In the two largest joints of a robot arm, this housing holds the motor's stator (85 mm across, 13 mm stack, 24 mm over its windings, its middle 23 mm from the housing's back face) and a 37 x 7 mm rear bearing, which enters from behind. In front, 39 mm from the back face, it meets a gear housing of 102 mm diameter with an 85 mm spigot 3 mm long and eight M4 screws on a 93.5 mm circle; behind, it sits in a 110 mm pilot on the arm's casting with eight M5 screws and a 3 mm dowel on a 98 mm circle, and carries a brake with a 37 mm pilot, 1.8 mm long, and three M3 screws on a 50 mm circle. The motor's three leads, together 3 mm thick and with 3 mm contacts, pass the back wall one by one through one hole, 34.5 mm from the axis. The light ring's lead, two 1 mm cores, comes along the outside 53 mm from the axis, and crosses the back face inward to the brake's edge, 39 mm from the axis. Seen from the front and counted counter-clockwise, both circles of eight screws start at 22.5 degrees and the brake's three at 90; the dowel is at -11.25, the motor's leads at 60 and the light ring's at 101.25. It passes on 123 N m, and 400 are needed a year.

Nearly every surface is round and has to run true to one axis, so the housing is turned from 6061, then drilled and tapped; the notch and the channel for the light ring's lead are milled. Aluminium also leads the motor's heat into the casting.

One 85.05 mm bore takes both the gear housing's spigot and the bonded stator, which keeps gear and motor in line. The stator's stack stops on a shoulder 1.6 mm wide, behind which the bore leaves room for the windings.

The back wall is 10 mm thick: a 1.2 mm lip, 7 mm of bearing, and 1.8 mm left for the brake's pilot. The pilot centres the brake and backs the bearing. The bearing may be up to 0.12 mm narrower than its 7 mm, but the wave washer at the rotor's front end presses it back onto the pilot, so no retaining ring is needed.

The hole for the motor's leads is too small as drawn, at 4 mm. Three leads in a 3 mm bundle are 1.4 mm thick each, so the second contact needs 4.4 mm (3 + 1.4) to pass the first lead, and the third about 4.5 mm to pass two. The hole must be drilled 5 mm.

A band 16 mm wide gives the M5 threads 10 mm of depth. At 123 N m each of these screws has to hold 314 N by friction (123,000 / 49 / 8). A 3 mm dowel clocks the housing.

The part in FreeCAD (millimetres):

```python
"""Motor housing 25. Z is its axis and points to the front; z = 0 is the joint's output face, so the housing's back face lies at z = -97 and its front at z = -58."""

import math
import FreeCAD as App
import Part
from FreeCAD import Vector

PITCH = {4: 0.7, 5: 0.8}
LEAD_IN = 0.5  # chamfer on every pilot and seat
BOLTS = 8
BOLT_PHASE = 22.5
SLIP = 0.1
GLUE = 0.05
SNUG = 0.02
STEP = 1
REGISTER = 3
LIP = 1.2  # the lips behind the rotor bearings
FLOOR = 10  # back wall of the motor housing
CLOCK_DOWEL = 3
CLOCK_AT = -11.25
BRAKE_PCD = 50
BRAKE_SCREWS = 90
MOTOR_LEAD = 60
LIGHT_LEAD = 101.25
NOTCH_D, NOTCH, CHANNEL = 4, 2.8, 5  # for the light ring's lead: an open notch in the band, and the depth of the channel across the housing's back

# The cartridge's sizes, and the levels that follow from them
gear_d, cup_length, web = 85, 32, 7
small, big = 4, 5
ring_d, ring_h, tie_pcd, flexure_h = 102, 13, 93.5, 8
stack, motor_length, stator_rim, lead_r, seat = 13, 24, 2.2, 34.5, 37
band_d, band_w, band_pcd, brake_d, stator_ledge = 110, 16, 98, 76, 9
tie_screw, band_screw = 60, 18

ring_top = -flexure_h - STEP
ring_foot = ring_top - ring_h
gear_foot = ring_foot - cup_length
web_foot = gear_foot - web
split = web_foot + REGISTER
motor_mid = web_foot - 1 - motor_length / 2
floor = motor_mid - motor_length / 2 - 1
back = floor - FLOOR
rear_shoulder = floor - LIP


def broken(corners):
    """An outline's points; a corner with a third number is chamfered by so much."""
    points = []
    for before, (r, z, *size), after in zip(corners[-1:] + corners[:-1], corners, corners[1:] + corners[:1]):
        for other in (before, after) if size else ():
            reach = size[0] / math.dist(other[:2], (r, z))
            points.append((r + (other[0] - r) * reach, z + (other[1] - z) * reach))
        points += [] if size else [(r, z)]
    return points


def half_section(*corners):
    """The face that is revolved about Z, from (radius, z) corners."""
    points = [Vector(r, 0, z) for r, z in broken(list(corners))]
    return Part.Face(Part.makePolygon(points + points[:1]))


def polar(r, angle, z=0.0):
    return Vector(r * math.cos(math.radians(angle)), r * math.sin(math.radians(angle)), z)


def circle(pcd, z=0.0, count=BOLTS, phase=BOLT_PHASE):
    """Places on a screw circle."""
    return [polar(pcd / 2, phase + 360 * k / count, z) for k in range(count)]


def bore(shape, places, d, depth, under=False):
    """Flat-bottomed holes down from the places; under: up from them."""
    drop = Vector(0, 0, 0 if under else -depth)
    return shape.cut([Part.makeCylinder(d / 2, depth, place + drop) for place in places])


def tapped(shape, places, d, depth, under=False):
    """Blind threads, with their tapping holes three pitches deeper."""
    shape = bore(shape, places, d, depth, under)
    return bore(shape, places, tap_drill(d), depth + 3 * PITCH[d], under)


def tap_drill(d):
    return round(d - PITCH[d] + 0.01, 1)


C = LEAD_IN

bore_r, stop, band = (gear_d + GLUE) / 2, motor_mid - stack / 2, (band_d - SLIP) / 2
room, seat_r, lip = bore_r - stator_rim + 0.6, (seat + SNUG) / 2, seat / 2 - 2
section = half_section(
    (seat_r, back, 0.3), (band, back, C), (band, back + band_w, C), (ring_d / 2, back + band_w), (ring_d / 2, split, 0.3), (bore_r, split, C),
    (bore_r, stop), (room, stop), (room, floor), (lip, floor), (lip, rear_shoulder), (seat_r, rear_shoulder))
housing = section.revolve(Vector(0, 0, 0), Vector(0, 0, 1), 360)

tie_thread = tie_screw - (ring_top - split) + 1
housing = tapped(housing, circle(tie_pcd, split), small, tie_thread)

band_thread = band_screw - stator_ledge + 1.2
housing = tapped(housing, circle(band_pcd, back), big, band_thread, under=True)

housing = bore(housing, circle(BRAKE_PCD, floor, 3, BRAKE_SCREWS), 3, FLOOR)
housing = bore(housing, [polar(lead_r, MOTOR_LEAD, floor)], 4, FLOOR)
housing = bore(housing, [polar(band_d / 2 - NOTCH + NOTCH_D / 2, LIGHT_LEAD, back + band_w)], NOTCH_D, band_w)

# The channel has a round inner end and runs out through the rim
inner, outer, half = brake_d / 2 + 1, band_d / 2 + 3, NOTCH_D / 2
end = Part.Arc(Vector(inner, half, back), Vector(inner - half, 0, back), Vector(inner, -half, back)).toShape()
sides = Part.makePolygon([Vector(inner, -half, back), Vector(outer, -half, back), Vector(outer, half, back), Vector(inner, half, back)])
channel = Part.Face(Part.Wire([end] + sides.Edges)).extrude(Vector(0, 0, CHANNEL))
channel.rotate(Vector(0, 0, 0), Vector(0, 0, 1), LIGHT_LEAD)
housing = housing.cut(channel)

# The dowel in the housing's back, facing out
clock_place = circle(band_pcd, back, 1, CLOCK_AT)
housing = bore(housing, clock_place, CLOCK_DOWEL, 4, under=True)
housing = bore(housing, clock_place, CLOCK_DOWEL - 0.2, 4.6, under=True)

result = housing.removeSplitter()
Part.show(result)
```
